- Job: the pad of a high, buttoned chair back, under a 1 mm cover that is pleated by hand.
- Measure from the frame's front face, its foot and its centreline.
- The cover is nailed with 9.5 mm heads along a line 198 mm out from 78 mm to 295 mm up. The line widens to 230 mm out at 629 mm up, rounds the shoulders at 100 mm radius, and peaks at 751 mm. The cover's lower edge is stapled straight across, 78 mm up.
- The frame has a recess 8 mm inside this line, starting 86 mm up with 12 mm corners. It is 10 mm deep, and webbing and cloth fill the rear 4 mm.
- Fourteen 15 mm buttons, 84 mm apart, in rows of 4, 3, 4 and 3 at 627, 487, 347 and 207 mm up. Their twines run to the webbing.
- A sitter leans on it with up to 560 N, 420 mm up.
- Yearly need: 300.

Buttons and pleats shape this pad as much as comfort does. I mould it in polyurethane foam with a flat back, so that the dimples and folds come out alike each time and the upholsterer's pleats fall into place.

A 6 mm slab fills what the webbing and cloth leave of the recess, with 1 mm of play round its edge, and keeps the pad from shifting. In front the pad swells to about 41 mm. It starts 6.5 mm inside the nail line, which leaves the cover a flat strip for the nail heads, and rises in a soft roll.

At each button it dips by some 24 mm. Grooves about 5 mm deep zigzag from button to button. They run straight up from the top row and down from the last, and sideways from the third, where the cover's spare width has to go. A 6 mm hole at every button lets the twine through without cutting the foam.

CAD program (FreeCAD, mm):

```python
"""Back foam."""

from functools import cache
from math import asin, cos, dist, exp, hypot, pi, radians, sin, tanh
import FreeCAD as App
import Part
from FreeCAD import Vector

CLOTH = 1
WEB_T = 1.5
NAIL_LINE = (751, [(500, 19), (100, 82), (-1650, 11)])
NAIL_FOOT = 78
PAD_IN = 6.5
REBATE_IN = 8
REBATE_DEEP = 10
BUTTON_PITCH = 84
ROW_PITCH = 140
TOP_ROW = 627
ROW_COUNTS = (4, 3, 4, 3)
CROWN, ROLL, DIMPLE, PLEAT_DEEP, PLEAT_GAP, PLEAT_R, TWINE_HOLE = 42, 28, 0.5, 6.5, 5, 1.6, 6
SIDES = (1, -1)
BUTTON_ROWS = [TOP_ROW - k * ROW_PITCH for k in range(len(ROW_COUNTS))]
BUTTONS = [((i - (n - 1) / 2) * BUTTON_PITCH, y) for y, n in zip(BUTTON_ROWS, ROW_COUNTS) for i in range(n)]


def back_line(shape, grow=0, foot=0):
    """A line round the back, from its right foot over the top to its left foot."""
    top, arcs = shape
    points, way = [(0, top + grow)], 0
    for radius, degrees in arcs:
        (x, y), r = points[-1], radius + grow
        turn = radians(-degrees if radius > 0 else degrees)
        cx, cy = x + r * sin(way), y - r * cos(way)
        points += [(cx - r * sin(a), cy + r * cos(a)) for a in (way + turn / 2, way + turn)]
        way += turn
    points.pop(1)  # a single arc runs over the top
    points = points[::-1] + [(-x, y) for x, y in points[1:]]
    points = [Vector(x, y, 0) for x, y in points]
    line = [Part.LineSegment(Vector(points[0].x, foot, 0), points[0]).toShape()]
    for start, middle, end in zip(points[::2], points[1::2], points[2::2]):
        line.append(Part.Arc(start, middle, end).toShape())
    line.append(Part.LineSegment(points[-1], Vector(points[-1].x, foot, 0)).toShape())
    return line


def rebate(grow=0):
    line = back_line(NAIL_LINE, grow - REBATE_IN, NAIL_FOOT + REBATE_IN - grow)
    bottom = Part.LineSegment(line[-1].Vertexes[-1].Point, line[0].Vertexes[0].Point).toShape()
    return Part.Face(Part.Wire(line + [bottom]))


@cache
def pad_edge():
    line = back_line(NAIL_LINE, -PAD_IN)
    length = sum(edge.Length for edge in line)
    places = []
    for k in range(301):
        along = length * k / 300
        for edge in line:
            if along <= edge.Length + 1e-6:
                break
            along -= edge.Length
        u = edge.getParameterByLength(min(along, edge.Length))
        places.append((edge.valueAt(u), edge.tangentAt(u)))
    return [(p.x, p.y, t.x, t.y) for p, t in places if p.x > -5]


def pleats(y):
    """Where the six pleats cross a height: they zigzag from button to button, and run straight beyond."""
    wave = asin(0.98 * cos(pi * (TOP_ROW - min(max(y, BUTTON_ROWS[-1]), TOP_ROW)) / ROW_PITCH)) / asin(0.98)
    return [(k - 2.5) * BUTTON_PITCH / 2 - (-1) ** k * (BUTTON_PITCH / 4 - PLEAT_GAP / 2) * wave for k in range(6)]


def fold(across):
    """A pleat's share of its depth, so far from its rounded bottom."""
    return exp(-hypot(across, PLEAT_R) / 6)


def pad_height(x, y):
    """The back pad over a point: it rolls off to its edge, dips to each button and folds into the pleats."""
    px, py, tx, ty = min(pad_edge(), key=lambda p: dist(p[:2], (abs(x), y)))
    side = ((abs(x) - px) * ty - (y - py) * tx) * (1 if px * ty - (py - TOP_ROW) * tx < 0 else -1)
    rolls = tanh(side / ROLL), tanh((y - NAIL_FOOT - PAD_IN) / ROLL)
    dip = sum(exp(-(((x - bx) / 24) ** 2 + ((y - by) / 34) ** 2) ** 0.8) for bx, by in BUTTONS)
    height = CROWN * (0.85 + 0.15 * tanh(side / 100)) * (1 - DIMPLE * dip) * (min(rolls) if min(rolls) < 0 else rolls[0] * rolls[1])
    side_pleat = fold(y - BUTTON_ROWS[2]) * (1 + tanh((abs(x) - 1.5 * BUTTON_PITCH - 18) / 8)) / 2
    return height - PLEAT_DEEP * tanh(height / 15) * (hypot(*(fold(x - p) ** 3 for p in pleats(y))) ** (1 / 3) + side_pleat)


def pad_point(x, y):
    """On the pad."""
    return Vector(x, y, pad_height(x, y))


def swell(points, ends):
    """A cubic spline through evenly timed points, with the given speeds at its ends."""
    n = len(points) - 1
    poles = [points[0], points[0] + ends[0] * (1 / 3), *points[1:-1], points[-1] - ends[1] * (1 / 3), points[-1]]
    # each sweep brings the inner poles about four times closer
    for _ in range(30):
        for k in range(1, n):
            before = 1 / 4 if k == 1 else 1 / 6
            after = 1 / 4 if k == n - 1 else 1 / 6
            poles[k + 1] = (points[k] - poles[k] * before - poles[k + 2] * after) * (1 / (1 - before - after))
    curve = Part.BSplineCurve()
    curve.buildFromPolesMultsKnots(poles, [4] + [1] * (n - 1) + [4], [float(k) for k in range(n + 1)], False, 3)
    return curve.toShape()


def back_shape():
    """The buttoned pad: a loft of cross sections, each a row of swells from pleat to pleat."""
    step, reach, under, close, sections = ROW_PITCH / 10, 232, -1.5 * CROWN, PLEAT_GAP / 8, []
    heights = [TOP_ROW + k * step for k in range(-40, 11)] + [BUTTON_ROWS[2] + e * d for e in SIDES for d in (3, 7.5)]
    for y in sorted(heights):
        stops, swells = [-reach, *pleats(y), reach], []
        for a, b in zip(stops, stops[1:]):
            n = 16 if reach in (-a, b) else 8
            points = [pad_point(a + close * k + (b - a - close * n) * (k / n - sin(2 * pi * k / n) / (2 * pi)), y) for k in range(n + 1)]
            ends = [pad_point(x + close / 2, y) - pad_point(x - close / 2, y) for x in (a, b)]
            swells.append(swell(points, ends))
        corners = [pad_point(reach, y), Vector(reach, y, under), Vector(-reach, y, under), pad_point(-reach, y)]
        floor = [Part.LineSegment(p, q).toShape() for p, q in zip(corners, corners[1:])]
        sections.append(Part.Wire(swells + floor))
    above = Part.makeBox(2000, 2000, 200, Vector(-1000, -1000, 0))
    return Part.makeLoft(sections, True, False, False, 8).common(above)


slab = rebate(-1).extrude(Vector(0, 0, -(REBATE_DEEP - 2 * WEB_T - CLOTH)))
foot_corners = [
    e for e in slab.Edges
    if e.BoundBox.ZLength > 1 and e.BoundBox.YMax < NAIL_FOOT + REBATE_IN + 2
]
slab = slab.makeFillet(12, foot_corners)
holes = [Part.makeCylinder(TWINE_HOLE / 2, 2 * CROWN, Vector(x, y, -CROWN)) for x, y in BUTTONS]

result = back_shape().fuse(slab).cut(holes)
Part.show(result)
```
